At the tail of a quadcopter, one fitting holds the video antenna clear of the battery and offers two spare antenna places. Quantity: 2,000 a year.

- Datum: midway between the two rear posts, x rearward, z = 0 on the sleeves that the fitting stands on.
- Posts: 5.5 mm across, at y = ±13. The roof's underside is at z = 11.1 and its rear edge at x = 4.5. The sleeves below are springy and press upward.
- Video antenna: a 4 mm stalk, rising rearward at 47°, that leaves the fitting at (15.3, 0, 14.9). Its end is 4.8 mm across for 8.8 mm, tapered at both ends, with a 1.2 mm lead from the tip.
- It goes in by hand, below 40 N, without tools, and stays in under a 40 N pull.
- Spare places: tubes of 5 mm, from (11.5, ±12, 12), pointing up, back and outward.
- The satellite receiver's holder begins at x = 19.
- Tail brackets: their inner faces are at y = ±12.5, and between x = 6.5 and 12.5 they rise to z = 1.6 beside the fitting.

Three sockets point in three slanted directions, so a mould would need a slide for each. At 2,000 a year the part is printed from PA12 powder instead, which takes any direction and still springs.

Two 9.4 mm sleeves with 5.7 bores slide down the posts. They are 11.1 high, so the roof holds the fitting down on the springy sleeves and it needs no screws.

The antenna's socket is 10 deep: 5 mm across inside, with a 4.1 lip over the outer 1.2 mm, behind which the thick end snaps. Nylon is too stiff to stretch over that end as a closed ring, so slits 8 mm long divide the wall into four fingers. I estimate 25 N to push in and 60 N to pull out, to be tested. One slit is widened to 1.4 so that the lead can be laid in from the side. Below the socket's floor the lead's way is a hole, 3.2 mm across and some 9 mm long, which a wider plug on the lead won't pass. So the 1.4 slot runs on along that hole, and out through the rear face and the underside.

That leaves the fitting's two halves joined only above the hole, by a wedge of nylon 3.8 thick and 7.5 long. A 40 N pull, shared by posts 13 mm to either side, bends it with 20 x 13 = 260 N mm. On a section modulus of 8.7 mm³ that is 30 MPa, and printed PA12 bears about 48. The wedge also gives a little as the thick end snaps through. I estimate that this takes a sixth off both forces, which leaves 50 N to pull out, to be tested with them.

The spare sockets have 5.4 mm bores, 7 deep.

The model, in build123d:

```python
"""Antenna mount. The brief's datum lies at (REAR_X, 0, BRACKET_TOP) here, which is (86.5, 0, 31.4)."""

import math
from build123d import *

ARM_Z = 10
ARM_T = 5.5
DECK_T = 3
TOP_T = 2
LONG_POST = 24
POST_D = 5.5
DECK_Z = ARM_Z + ARM_T
DECK_TOP = DECK_Z + DECK_T
TOP_Z = DECK_TOP + LONG_POST
ROOF = TOP_Z + TOP_T
POST_Y = 13
REAR_X = 86.5
SLEEVE_D = 9.4
SLIDING_BORE = POST_D + 0.2
TAIL_Y = 12.5
BRACKET_TOP = 31.4
ANTENNA_MOUTH, ANTENNA_RISE, ANTENNA_SEAT, STALK_D = (101.8, 0, 46.3), 47, 10, 4
FERRULE_D, SOCKET_LIP, SOCKET_SLIT = 4.8, 1.2, 0.7  # the end of the stalk snaps in behind the lip
SPARE_MOUTH, SPARE_WAY = (98, 12, 43.4), (0.4, 0.65, 0.6)
UP = (Align.CENTER, Align.CENTER, Align.MIN)
DOWN = (Align.CENTER, Align.CENTER, Align.MAX)
SIDES = (-1, 1)


def outline(points, radius=0):
    """A flat face through the points, its corners rounded; a third number is that corner's own radius."""
    if sum(a[0] * b[1] - a[1] * b[0] for a, b in zip(points, points[1:] + points[:1])) < 0:
        points = points[::-1]
    spots, corners = [Vector(p[0], p[1]) for p in points], []
    for k, p in enumerate(spots):
        back, on = spots[k - 1] - p, spots[(k + 1) % len(spots)] - p
        half = math.radians(back.get_angle(on)) / 2
        cut = min((points[k][2] if len(points[k]) > 2 else radius) / math.tan(half), 0.48 * back.length, 0.48 * on.length)
        back, on = back.normalized(), on.normalized()
        corners.append((p + back * cut, p + (back + on).normalized() * cut * (1 - math.sin(half)) / math.cos(half), p + on * cut) if cut > 0.02 else (p,))
    with BuildSketch() as face:
        with BuildLine():
            for corner, following in zip(corners, corners[1:] + corners[:1]):
                if len(corner) == 3:
                    ThreePointArc(*corner)
                Line(corner[-1], following[0])
        make_face()
    return face.sketch


def both_sides(half):
    return half + [(p[0], -p[1], *p[2:]) for p in reversed(half)]


def pairs(*xs, y=POST_Y):
    return [(x, side * y) for x in xs for side in SIDES]


def antenna_plane():
    """On the mouth of the antenna's socket, z along the stalk."""
    return Plane(ANTENNA_MOUTH, x_dir=(0, 1, 0), z_dir=(math.cos(math.radians(ANTENNA_RISE)), 0, math.sin(math.radians(ANTENNA_RISE))))


spares = [Plane((SPARE_MOUTH[0], side * SPARE_MOUTH[1], SPARE_MOUTH[2]), z_dir=(SPARE_WAY[0], side * SPARE_WAY[1], SPARE_WAY[2])) for side in SIDES]
with BuildPart() as part:
    with BuildSketch(Plane.XY.offset(BRACKET_TOP)):
        add(outline(both_sides([(88.5, 5, 4), (REAR_X - 2, POST_Y - 2), (REAR_X + 2, POST_Y + 2), (REAR_X + 6, TAIL_Y - 0.3), (100, 11, 2)])))
    extrude(amount=8.5)
    with Locations(*[(x, y, BRACKET_TOP) for x, y in pairs(REAR_X)]):
        Cylinder(SLEEVE_D / 2, TOP_Z - BRACKET_TOP, align=UP)
    with Locations(antenna_plane()):
        Cylinder(3.8, ANTENNA_SEAT + 1, align=DOWN)
    with Locations(*spares):
        Cylinder(4.7, 8, align=DOWN)
        Cylinder(2.7, 7, align=DOWN, mode=Mode.SUBTRACT)
    with Locations(antenna_plane()):
        Cylinder(STALK_D / 2 + 0.05, ANTENNA_SEAT, align=DOWN, mode=Mode.SUBTRACT)
        with Locations((0, 0, -SOCKET_LIP)):
            Cylinder(FERRULE_D / 2 + 0.1, ANTENNA_SEAT - SOCKET_LIP, align=DOWN, mode=Mode.SUBTRACT)
        Box(1.4, 10, 3 * ANTENNA_SEAT, align=(Align.CENTER, Align.MAX, Align.MAX), mode=Mode.SUBTRACT)  # takes the lead, from the mouth to the underside
        with PolarLocations(STALK_D / 2 + 1, 4):
            Box(3, SOCKET_SLIT, ANTENNA_SEAT - 2, align=DOWN, mode=Mode.SUBTRACT)
        Cylinder(1.6, 3 * ANTENNA_SEAT, align=DOWN, mode=Mode.SUBTRACT)
    with Locations(*pairs(REAR_X)):
        Hole(SLIDING_BORE / 2, depth=ROOF)

result = part.part
```
